Seal the joint between a robot's iron wrist housing and the cast cover of its cable room against hose water and disinfectant. Both faces are milled flat. The outline is drawn taut round two circles, of 110 and 112 mm radius, with centres 367.5 mm apart. The housing's land is 17 mm wide all round, measured inward from that outline. Eight M6 screws, about 170 mm apart, pass through on a line 10.5 mm inside it. The cover comes off when cables are serviced, and some oil may reach the joint. 1,500 are wanted each year.

Screws 170 mm apart cannot press two metal faces evenly, so the seal has to fill what they leave open. Soft sheet does this and survives the cover's removal, where a bead of sealant would have to be scraped off each time. NBR stands the oil.

I take sheet 1.5 mm thick and count on squeezing it to 1.2 mm, a fifth of its thickness. There is no metal stop in the joint, so the screws need a set torque.

The outer edge stays 2.5 mm inside the outline. The inner edge is flush with the housing's land. The band is thus 14.5 mm wide. The 6.6 mm screw holes, whose centres are rounded to whole millimetres, leave at least 4.5 mm of rubber on the wet side and 2.9 mm inside.

The 2.5 mm keeps the rubber from standing out of the joint. Rubber keeps its volume, so at 1.2 mm the band is 18.1 mm wide, about 1.8 mm more at each edge, and ends some 0.7 mm inside the outline. That also covers the 0.3 mm by which the gasket can shift on its screws. Cut only 0.5 mm inside the outline, the band would spread by about 2 mm at each edge and stand some 1.6 mm out. A steel-rule die cuts outline and holes in one stroke.

The model, in FreeCAD:

```python
"""Wrist gasket, flat on z = 0. The outline's two circles have their centres on y = 0, at x = 1225 (radius 110) and x = 1592.5 (radius 112)."""

import math
import FreeCAD as App
import Part
from FreeCAD import Vector

FOREARM = 1592.5
GASKET_T = 1.5  # as cut
CLEARANCE = 6.6  # M6
CHEEK_R = 112
CHEEK_REAR = 1225


def polar(r, angle, about=(0, 0)):
    return about[0] + r * math.cos(math.radians(angle)), about[1] + r * math.sin(math.radians(angle))


def belt(circles, inset=0):
    """A face drawn taut, anticlockwise, round circles (u, v, radius)."""
    rounds = [(Vector(u, v, 0), r - inset) for u, v, r in circles]
    pairs = list(zip(rounds, rounds[1:] + rounds[:1]))
    normals = [math.degrees(math.atan2((b - a).y, (b - a).x) - math.acos((ra - rb) / (b - a).Length)) for (a, ra), (b, rb) in pairs]
    edges = []
    for k, ((a, ra), (b, rb)) in enumerate(pairs):
        sweep = (normals[k] - normals[k - 1]) % 360
        arc = [a + Vector(*polar(ra, normals[k - 1] + sweep * share), 0) for share in (0, 0.5, 1)]
        edges += [Part.Arc(*arc).toShape(), Part.LineSegment(arc[2], b + Vector(*polar(rb, normals[k]), 0)).toShape()]
    return Part.Face(Part.Wire(edges))


CABLE_SIDE = [(CHEEK_REAR, 0, CHEEK_R - 2), (FOREARM, 0, CHEEK_R)]

# evenly spaced along the belt 10.5 inside the outline, to whole millimetres
CABLE_COVER_BOLTS = [
    (1660, 76), (1496, 101), (1325, 100), (1160, 75),
    (1160, -75), (1325, -100), (1496, -101), (1660, -76),
]


def plate(outline, opening, thickness, places, d):
    """A flat cut piece on z = 0, with an opening and holes of diameter d."""
    part = outline.extrude(Vector(0, 0, thickness))
    part = part.cut(opening.extrude(Vector(0, 0, thickness)))
    holes = [Part.makeCylinder(d / 2, 3 * thickness, Vector(x, y, -thickness)) for x, y in places]
    return part.cut(holes)


# the outer edge stays 2.5 inside the outline, since the squeezed rubber spreads by 1.8
result = plate(belt(CABLE_SIDE, 2.5), belt(CABLE_SIDE, 17), GASKET_T, CABLE_COVER_BOLTS, CLEARANCE)
Part.show(result)
```
